- Ties two upright posts of a wheeled rack together just below its upper shelf, and may be grabbed when people lift the robot.
- Datum: midway between the posts, on their outer face, level with the shelf's underside.
- Posts: 290 mm apart over their outsides, each with one 4.2 mm hole, 133 mm from the middle and 19 mm below the datum.
- Nothing may stand above the datum, where leads and a laptop's edge are reached.
- Load: half of a loaded robot of 15 kg, 73 N upward at the middle.
- Handled with bare hands, indoors.
- 20 pieces a year.

Lifting bends the rail upward, in its own plane, so a flat strip on edge is enough. I laser-cut it from 2 mm 5052-H32.

It is 38 mm high, with the post holes at half height, so the top edge comes level with the shelf. Bending is 73 N × 266 mm/4 = 4.9 N·m; with 2 × 38²/6 = 481 mm³ that is 10 MPa. Each rivet carries 37 N.

The length is 286 mm, which keeps the ends 2 mm inside the posts' outsides. Corners are rounded by 1 mm and the strip is anodised. The laser leaves the long edges square and burred, just where bare fingers take 73 N on 2 mm of metal, so the whole outline is deburred and rounded by 0.5 mm on both faces before anodising. One rivet at each end holds the posts at their distance but does little against racking sideways, so the rack has to get that stiffness from its other joints.

CAD program (CadQuery, mm):

```python
"""Shelf rail, drawn in its place in the rack: the origin is on the floor in the rack's middle, z is up, the rail's outer face looks toward -y, and the brief's datum lies at (0, -198, 700)."""

import cadquery as cq

SHEET = 2
RIVET_HOLE = 4.2
RACK_X = 145
RACK_Y = 198
SHELF_RAIL_Z = (662, 700)

RAIL_RIVETS = [(-133, 0), (133, 0)]

rail = (
    cq.Workplane("XZ", origin=(0, -RACK_Y, sum(SHELF_RAIL_Z) / 2))
    .rect(2 * RACK_X - 4, SHELF_RAIL_Z[1] - SHELF_RAIL_Z[0])
    .extrude(SHEET)
    .edges("|Y")
    .fillet(1)
    .faces("<Y or >Y")
    .edges()
    .fillet(0.5)  # the outline on both faces, for bare hands
    .faces("<Y")
    .workplane(origin=(0, 0, sum(SHELF_RAIL_Z) / 2))
    .pushPoints(RAIL_RIVETS)
    .hole(RIVET_HOLE)
)

result = rail
```
